- Outer half of a right-hand mecanum wheel, 60 mm across, for an indoor robot. It carries the outer ends of nine rollers.
- Datum: the wheel's middle plane (z = 0, outward positive) and its axle.
- Nine 2 mm steel pins cross z = 0 at radius 24.25, every 40°. Each leans 45° anticlockwise as it comes outward, seen from outside, and ends 16 mm from its crossing point. They are pushed in from the inner side.
- Rollers: 25.5 long, 11.5 thick in the middle, 8.5 at the ends, with a 0.5 mm bush flange at each end.
- The inner hub meets this part at z = -2.4. At radius 12, in line with every third pin's crossing point, it has three tapered sockets, 6.2 mm wide and 1.8 deep, each with a 3.2 mm hole. Screw heads seat at z = -8.5.
- An M3 x 20 button-head screw on the axle holds the wheel; its thread insert lies at z = -14.8 to -18.8.
- One roller may carry 6 N. Nothing may touch the floor but rollers.
- 500 a year.

At 500 a year, a shape with nine slanted bays is a job for the printer, not for a mould with slides. I print it solid in PETG, outer face down, with support in the dish and its bore only.

The drum's radius of 17.5 mm passes 1 mm under the rollers. Outside it, a wavy flange rises to a lug at each pin. The crests reach 29.3 mm, which keeps them 0.7 mm off the floor and leaves about 1.4 mm of plastic outside a pin's tip. Each tip stands 2.5 mm deep in a blind hole, drilled to 2.1 mm after printing because a slanted printed hole isn't true enough. Between the chamfers 2 mm of it bears, so even the whole 6 N at this end gives only 6 / (2 × 2) = 1.5 MPa.

Three hollow dowels, 1.6 mm long, enter the inner hub's sockets and clock the two rows of pin seats. Their 2.3 mm pilots take 2.9 mm tapping screws. The axle screw's head sits at the bottom of a 14.5 mm bore, on a 2.9 mm floor, which lets the 20 mm screw reach through its insert.

The model, in build123d:

```python
"""Outer hub right."""

import math
from functools import cache
from build123d import *

WHEEL_R = 30
SCREW_HOLE = 3.4
LEAD_IN = 0.4
WHEEL_W = 28
ROLLERS, ROLLER_SLANT = 9, 45
ROLLER_D, ROLLER_END_D, ROLLER_L = 11.5, 8.5, 25.5  # the barrels together outline the wheel's cylinder
ROLLER_AT = WHEEL_R - ROLLER_D / 2
ROLLER_ROOM = 0.6
BUSH_FLANGE_T = 0.5
END_PLAY = 0.25
PIN_L = 32
PIN_HOLE = 2.1
PIN_END_PLAY = 0.3
PIN_LEAD_IN = 0.3
DRILL_POINT = 118
LUG_AT = ROLLER_L / 2 + BUSH_FLANGE_T + END_PLAY  # from a roller's middle to the lug's face
LUG_TIP, LUG_FLANK = 7.2, (8.6, 2)  # the tip from the wheel's middle plane; where the flank ends, across and along the next roller
LOBES = [(LUG_TIP - 1, 28.8, 27.3), (10.5, 29.3, 27.5), (12.6, 29, 27.2), (WHEEL_W / 2, 27.6, 26.3)]
LOBE_ANGLE, RIPPLE = 24.5, 0.6  # a lesser wave stands between two crests
DISH_D, DISH_STEP, DISH_DEPTH, BORE_D = 38.5, 1.8, 7.7, 14.5
HUB_R, HUB_SPLIT, WHEEL_SCREW_SEAT = 17.5, -2.4, 0.5
HUB_SCREWS, HUB_SCREW_R, HUB_SCREW_SEAT, HUB_SCREW_L = 3, 12, -8.5, 13
HUB_DOWEL_D, HUB_DOWEL_H, HUB_PILOT = 6, 1.6, 2.3
ON_FLOOR = (Align.CENTER, Align.CENTER, Align.MIN)
HANGING = (Align.CENTER, Align.CENTER, Align.MAX)


def sin(angle):
    return math.sin(math.radians(angle))


def cos(angle):
    return math.cos(math.radians(angle))


def tan(angle):
    return math.tan(math.radians(angle))


def roller_places(hand):
    """Each roller's frame in its wheel: z along the pin, toward the outer hub."""
    return [Rot(0, 0, 360 / ROLLERS * k) * Pos(ROLLER_AT, 0, 0) * Rot(-ROLLER_SLANT * hand, 0, 0) for k in range(ROLLERS)]


def barrel(grow, half):
    """Half a roller's outline, grown by a gap, on the plane XZ."""
    with BuildSketch(Plane.XZ) as outline:
        with BuildLine():
            ThreePointArc((ROLLER_END_D / 2 + grow, -half), (ROLLER_D / 2 + grow, 0), (ROLLER_END_D / 2 + grow, half))
            Polyline((ROLLER_END_D / 2 + grow, half), (0, half), (0, -half), (ROLLER_END_D / 2 + grow, -half))
        make_face()
    return outline.sketch


def roller_bay():
    """The room round a roller, open to the outside."""
    end, (across, along) = ROLLER_END_D / 2 + ROLLER_ROOM + 0.15, LUG_FLANK
    with BuildPart() as bay:
        revolve(barrel(ROLLER_ROOM, LUG_AT), Axis.Z)
        with BuildSketch(Plane.YZ.offset(-2)):
            Polygon((end, LUG_AT), (-end, LUG_AT), (-across, along), (-across, -LUG_AT), (across, -LUG_AT), (across, along), align=None)
        extrude(amount=ROLLER_D)
    return bay.part


@cache
def crown():
    """One side of a right-hand wheel: a wavy flange with a lug for each pin, on its half of the hub."""
    angles = [LOBE_ANGLE + 360 / ROLLERS * k / 4 for k in range(4 * ROLLERS)]
    with BuildPart() as side:
        for z, crest, valley in LOBES:
            with BuildSketch(Plane.XY.offset(z)):
                with BuildLine():
                    radii = [crest, valley, valley + RIPPLE, valley] * ROLLERS
                    Spline([(r * cos(a), r * sin(a)) for r, a in zip(radii, angles)], tangents=[(-sin(a), cos(a)) for a in angles], periodic=True)
                make_face()
        loft()
        Cylinder(HUB_R, LUG_TIP, align=ON_FLOOR)
        with BuildSketch(Plane.XZ):
            Polygon((HUB_R, 0), (WHEEL_R, 0), (WHEEL_R, LUG_TIP), (ROLLER_AT - 0.5, LUG_TIP), (ROLLER_AT - 1.5, LUG_TIP + 1.5), (ROLLER_AT - 4, LUG_TIP + 1.5), (HUB_R + 2, LUG_TIP + 0.5), (HUB_R, LUG_TIP - 1.5), align=None)
        revolve(axis=Axis.Z, mode=Mode.SUBTRACT)
        with Locations(*roller_places(1)):
            add(roller_bay(), mode=Mode.SUBTRACT)
    return side.part


def outer_pin_hole():
    """A blind hole all round the pin's tip."""
    r, bottom = PIN_HOLE / 2, PIN_L / 2 + PIN_END_PLAY
    with BuildPart() as hole:
        with BuildSketch(Plane.XZ):
            Polygon((0, LUG_AT - 1), (r + PIN_LEAD_IN + 1, LUG_AT - 1), (r, LUG_AT + PIN_LEAD_IN), (r, bottom), (0, bottom + r / tan(DRILL_POINT / 2)), align=None)
        revolve(axis=Axis.Z)
    return hole.part


@cache
def make_outer_hub_right():
    face = WHEEL_W / 2
    with BuildPart() as hub:
        add(crown())
        Cylinder(HUB_R, -HUB_SPLIT, align=HANGING)
        with BuildSketch(Plane.XZ):  # dish, bore and screw hole
            Polygon((0, HUB_SPLIT), (SCREW_HOLE / 2, HUB_SPLIT), (SCREW_HOLE / 2, WHEEL_SCREW_SEAT), (BORE_D / 2, WHEEL_SCREW_SEAT), (BORE_D / 2, face - DISH_DEPTH), (DISH_D / 2 - LEAD_IN, face - DISH_STEP),
                    (DISH_D / 2 - LEAD_IN, face - LEAD_IN), (DISH_D / 2, face), (0, face), align=None)
        revolve(axis=Axis.Z, mode=Mode.SUBTRACT)
        with Locations(*roller_places(1)):
            add(outer_pin_hole(), mode=Mode.SUBTRACT)
        with Locations((0, 0, HUB_SPLIT)):  # hollow dowels clock the two hubs
            with PolarLocations(HUB_SCREW_R, HUB_SCREWS):
                Cone(HUB_DOWEL_D / 2 - LEAD_IN, HUB_DOWEL_D / 2, HUB_DOWEL_H, align=HANGING)
        with Locations((0, 0, HUB_SCREW_SEAT + HUB_SCREW_L + 1)):
            with PolarLocations(HUB_SCREW_R, HUB_SCREWS):
                Cylinder(HUB_PILOT / 2, HUB_SCREW_L, align=HANGING, mode=Mode.SUBTRACT)
    return hub.part


result = make_outer_hub_right()
```
